- Holds a gearmotor in the wall of a robot's gear case. Motor and plate must slide in together from the gear side.
- Datum: the gearmotor's face; distances run toward the gears.
- Gearmotor: 42 mm in diameter, pilot 25 × 2.5, four M4 threads 10 deep on a 32 mm circle, 8 mm shaft.
- Wall: bore 42.4 mm; its gear-side face lies at 6. Four M3 threads on a 50 mm circle, at 60, 120, −60 and −120 degrees.
- A bridge for the pinion's bearing stands on the plate at 8.5, over the screws at 120 and −60 degrees.
- The pinion's hub, 15 mm in diameter, turns in the middle from 7 outward.
- A large gear sweeps over part of the plate from 9.5 on.
- Reaction torque 5.6 N·m; up to about 290 N radially on the shaft.
- Grease, up to about 75 °C. 80 a year.

The gear distance depends on how well the motor's pilot lines up with the wall's bore. So the plate is turned from 6061, with the spigot and the pilot's seat cut in one chucking.

The spigot measures 42.36 mm, 0.04 mm under the bore, and is 6 mm long. Beyond it a flange of 56.5 mm diameter and 2.5 mm thickness lies on the wall. The motor is slimmer than the spigot, so both slide in together.

The pilot sits in a recess of 25.04 × 2.7 mm. It is 0.2 mm deeper than the pilot, so the motor's face seats first. A 21 mm bore leaves 3 mm round the pinion's hub.

The M4 screws are countersunk, because the gear passes only 1 mm above the plate. The four M3 holes have clearance, as the spigot does the locating. Each M3 screw sees 5.6 / 0.025 / 4 = 56 N from the torque.

The part in build123d (millimetres):

```python
"""Motor plate. The gearmotor's face lies on z = 0; the pinion's hub runs clear in the bore."""

import math
from build123d import *

LEAD = 0.5  # lead-in of bores, spigots and shaft ends
BREAK = 0.3  # broken edge
CLEAR = {2.5: 2.9, 3: 3.4, 4: 4.5, 6: 6.6}  # clearance holes by thread
SINK = {2.5: 5.6, 3: 6.72, 4: 8.96}  # countersinks for ISO 10642
CASE_FLOOR_X = 84
GEAR_X = 87.5
GEAR_GAP = 1
BRIDGE_TURN = 120
BRIDGE_X = GEAR_X - GEAR_GAP
MOTOR_PILOT = (25, 2.5)
MOTOR_CIRCLE = 32
MOTOR_X, MOTOR_BORE, SPIGOT_PLAY = 78, 42.4, 0.04
MOTOR_PLATE_D = 56.5
MOTOR_PLATE_BORE = 21
MOTOR_PLATE_CIRCLE = 50
MOTOR_PLATE_T = BRIDGE_X - MOTOR_X
PILOT_SEAT = (MOTOR_PILOT[0] + SPIGOT_PLAY, MOTOR_PILOT[1] + 0.2)


def polar(r, degrees):
    return r * math.cos(math.radians(degrees)), r * math.sin(math.radians(degrees))


def bolt_circle(d, count, start=45):
    return [polar(d / 2, start + k * 360 / count) for k in range(count)]


def motor_plate_screws():
    """Two that hold the plate alone, then two that go through the bridge's legs."""
    return bolt_circle(MOTOR_PLATE_CIRCLE, 2, -BRIDGE_TURN) + bolt_circle(MOTOR_PLATE_CIRCLE, 2, BRIDGE_TURN)


def half_section(*corners):
    """The sketch of a turned piece, from its corners (radius, height) or (radius, height, chamfer)."""
    with BuildSketch(Plane.XZ) as section:
        Polygon(*[corner[:2] for corner in corners], align=None)
        for r, z, size in (corner for corner in corners if len(corner) == 3):
            chamfer(section.vertices().sort_by_distance((r, z, 0))[0], size)
    return section.sketch


spigot, shoulder, bore = (MOTOR_BORE - SPIGOT_PLAY) / 2, CASE_FLOOR_X - MOTOR_X, MOTOR_PLATE_BORE / 2
with BuildPart() as plate:
    revolve(half_section((PILOT_SEAT[0] / 2, 0, BREAK), (spigot, 0, LEAD), (spigot, shoulder), (MOTOR_PLATE_D / 2, shoulder), (MOTOR_PLATE_D / 2, MOTOR_PLATE_T, BREAK),
                         (bore, MOTOR_PLATE_T, BREAK), (bore, PILOT_SEAT[1]), (PILOT_SEAT[0] / 2, PILOT_SEAT[1])), Axis.Z)
    with Locations((0, 0, MOTOR_PLATE_T)):
        with PolarLocations(MOTOR_CIRCLE / 2, 4, 45):
            CounterSinkHole(CLEAR[4] / 2, SINK[4] / 2, counter_sink_angle=90)
        with Locations(*motor_plate_screws()):
            Hole(CLEAR[3] / 2)

result = plate.part
```
